Where a track motor's shaft leaves the dry box of a pool cleaner, this part holds the motor and keeps out 3 m of chlorinated water.

Datum: z along the shaft, outward; 0 is the outside face of the box and also the motor's face.
- Box: an O-ring, 35.5 × 1.5, in its face, and pilot holes for 2.9 mm screws at ±12 across and ±22.5 up and down.
- Motor: centring boss 16 × 1.5, four M3 threads on a 26 mm circle at 45°, 8 mm shaft. Peak torque 1.3 N m at 115 rpm.
- Seals: two rubber-covered lip seals, 8 × 16 × 5.
- Outside, a bearing plate has a round socket, 20.2 mm at z 7.5 and narrowing slightly to z 14. It must line up with the shaft through your part.
- A gear's hub turns from z 14 outward.

40,000 a year.

One bore can do the lining-up: it centres the motor's boss in its first 1.5 mm and then seats both seals, up to z 11.5. A lip with a 10 mm hole closes the outer end, so the seals are trapped between it and the motor. The bore has 0.6° of draft for moulding, which the seals' rubber jackets take up.

Round the bore stands a nose, 20 mm at its root, that ends at z 13. It enters the bearing plate's socket with 0.3 mm of play on the diameter and stays 1 mm short of the gear's hub.

The flange is 42 × 55 × 3.5 mm and covers the O-ring. The motor's screws lie inside that ring, so they must be of a self-sealing kind. Torque is no trouble: 1.3 N m on four screws at 13 mm is 25 N each.

Polycarbonate, injection moulded, stays stiff and true in water.

The model, in CadQuery:

```python
"""Seal carrier. Closes the box's port on an O-ring. Its bore centres the gearmotor and seats two lip seals, whose rubber jackets take up the draft; its nose enters the bearing plate."""

import math
import cadquery as cq

FINE = 0.6  # degrees, on ribs, bosses and bores
SIDES = (1, -1)
SMALL = (2.3, 3.2, 6.0)  # 2.9 mm
SHAFT_D = 8
NOSE_D = 20
MOTOR_PCD = 26
PILOT_D, PILOT_H = 16, 1.5  # the motor's centring boss
SEAL_D, SEAL_W = 16, 5  # 8 x 16 x 5 lip seals, two on the shaft
CARRIER_T = 3.5
CARRIER_SCREW = (12, 22.5)


def tan(degrees):
    return math.tan(math.radians(degrees))


def turned(profile):
    """A body of revolution about z from (radius, height) points."""
    return cq.Workplane("XZ").polyline(profile).close().revolve(360, (0, 0), (0, 1))


CARRIER_HOLES = [(s * CARRIER_SCREW[0], t * CARRIER_SCREW[1]) for s in SIDES for t in SIDES]
SEAL_STACK = PILOT_H + 2 * SEAL_W

tip, end = NOSE_D / 2 - (SEAL_STACK + 0.5 - CARRIER_T) * tan(FINE), SEAL_STACK + 1.5
plate = (
    cq.Workplane("XY")
    .rect(42, 2 * CARRIER_SCREW[1] + 10)
    .extrude(CARRIER_T)
    .edges("|Z")
    .fillet(9)
    .faces(">Z")
    .workplane()
    .pushPoints(CARRIER_HOLES)
    .hole(SMALL[1])
    .faces(">Z")
    .workplane()
    .polarArray(MOTOR_PCD / 2, 45, 360, 4)
    .hole(2 * 1.6)
)
nose = turned([(0, CARRIER_T), (NOSE_D / 2, CARRIER_T), (tip, end - 1), (tip - 0.6, end), (0, end)])
pilot_r, seal_r, shaft_r = (PILOT_D + 0.1) / 2, SEAL_D / 2, (SHAFT_D + 2) / 2
bore = turned([
    (0, 0),
    (pilot_r, 0),
    (pilot_r - PILOT_H * tan(FINE), PILOT_H),
    (seal_r, PILOT_H),
    (seal_r - 2 * SEAL_W * tan(FINE), SEAL_STACK),
    (shaft_r, SEAL_STACK),
    (shaft_r, end),
    (0, end),
])

result = plate.union(nose).cut(bore)
```
